- Trailing arm that carries one hub-motor wheel of an indoor robot; 4,000 a year.
- Datum: the pivot, 37 above the floor. Distances are behind it / above it.
- Pivot: two flanged bushes, 12 outside, flange 1 thick and 18 across, on a 10 mm pin between cheeks 26.5 apart.
- Wheel axle: 100/48, 16 thick with flats 14 apart, level. It must not turn or tilt. A steel cap 52 × 24, 12.7 thick, closes over it with two M8 × 30 screws, 16 to each side.
- Tyre load: up to 280 N, 45 to the side of the arm's middle.
- Spring seat, 34 across, with an M5 screw: 154/35; 53 N.
- Travel ±8.5°, ended by flat rubber stops 21 across, faces 40 up, at 38 behind and 25 ahead.
- The robot's base plate is 50 up, open from 50 to 178 behind.
- Thresholds of 10 mm pass beneath.

Axle and pivot must stay parallel, or the wheel toes in. So I mill the outline, axle slot and pivot bore in one set-up, from 6061 bar, to 24 thick. With two bush flanges that makes 26 between cheeks 26.5 apart.

Strength is not the issue. The offset tyre twists the arm with 280 × 45 = 12,600 N mm. At its neck, about 24 × 24, that is 12,600 / (0.208 × 24³) = 4.4 MPa. The same load, 38 behind the neck, also bends it: 280 × 38 / (24³ / 6) = 4.6 MPa. 6061-T6 yields at about 240.

The slot is 16.1 wide with a flat floor, so the axle's flats cannot turn. The arm's top ends 0.3 below the upper flat, so the cap bears on the axle and not on the arm. M8 threads 22 deep give the screws about 17 of hold in aluminium.

Two slopes on top meet the rubber stops squarely at each end of travel. The tail drops to a flat at 35 for the spring. The lowest point is 11 under the pivot, 26 above the floor.

The part in CadQuery (millimetres):

```python
"""Swing arm."""

import math
import cadquery as cq

WHEEL_D = 170
AXLE_Z = WHEEL_D / 2
AXLE_D = 16
AXLE_FLATS = 14
ARM_W = 24
PIVOT_Y = -100
PIVOT_Z = 37
ARM_TOP_Z, ARM_SEAT_Z, ARM_TAIL_Z, PIVOT_EDGE = AXLE_Z + AXLE_FLATS / 2 - 0.3, 72, 58, 11
ARM_OUTLINE = [(-139, 64), (PIVOT_Y - PIVOT_EDGE, PIVOT_Z - PIVOT_EDGE), (PIVOT_Y + PIVOT_EDGE, PIVOT_Z - PIVOT_EDGE), (0, ARM_TAIL_Z), (66, ARM_TAIL_Z), (66, ARM_SEAT_Z), (26, ARM_SEAT_Z),
               (26, ARM_TOP_Z), (-26, ARM_TOP_Z), (-38, 68.2), (-64, 72), (-123, 74), (-139, 71.6)]  # y behind the axle, z above the floor; the two slopes on top meet the rubber stops squarely
CLAMP_Y = 16
CLAMP_THREAD = 22
SPRING_Y = 54
PITCH = {3: 0.5, 4: 0.7, 5: 0.8, 6: 1, 8: 1.25}
BUSH_OD = 12  # housing bore


def tan(degrees):
    return math.tan(math.radians(degrees))


def tapped(at, d, depth):
    """A blind thread, downwards along y, with the tap drill's run-on and point."""
    core, end = (d - PITCH[d]) / 2, depth + 3 * PITCH[d]
    corners = [(0, 0), (d / 2, 0), (d / 2, -depth), (core, -depth), (core, -end), (0, -end - core * tan(31))]
    return cq.Workplane("XY", origin=at).polyline(corners).close().revolve(360, (0, 0), (0, 1))


def arm_blank():
    """About the pivot; x points to the axle's side, y up."""
    points = [(y - PIVOT_Y, z - PIVOT_Z) for y, z in ARM_OUTLINE]
    hollow = [points[k] for k in (3, 6, 9)]

    def in_hollow(edge):
        c = edge.Center()
        return any(math.hypot(c.x - x, c.y - y) < 0.1 for x, y in hollow)

    blank = cq.Workplane("XY").workplane(offset=-ARM_W / 2).polyline(points).close().extrude(ARM_W)
    blank = blank.edges("|Z").filter(lambda e: not in_hollow(e)).fillet(3)
    return blank.edges("|Z").filter(in_hollow).fillet(10)


bore = cq.Workplane("XY").circle(BUSH_OD / 2).extrude(ARM_W, both=True)
axle_slot = (
    cq.Workplane("XY")
    .box(AXLE_D + 0.1, 2 * AXLE_FLATS, ARM_W)
    .edges("|Z")
    .fillet(3.2)
    .translate((-PIVOT_Y, AXLE_Z + AXLE_FLATS / 2 - PIVOT_Z, 0))
)
spring_hole = (
    cq.Workplane("XZ", origin=(SPRING_Y - PIVOT_Y, ARM_SEAT_Z - PIVOT_Z, 0))
    .circle(5 / 2)
    .extrude(ARM_SEAT_Z - ARM_TAIL_Z)
)

arm = arm_blank().cut(bore)
arm = arm.edges("%CIRCLE").filter(lambda e: e.IsClosed()).chamfer(0.5)
arm = arm.cut(axle_slot)
for s in (-1, 1):
    arm = arm.cut(tapped((s * CLAMP_Y - PIVOT_Y, ARM_TOP_Z - PIVOT_Z, 0), 8, CLAMP_THREAD))
arm = arm.cut(spring_hole)

result = arm
```
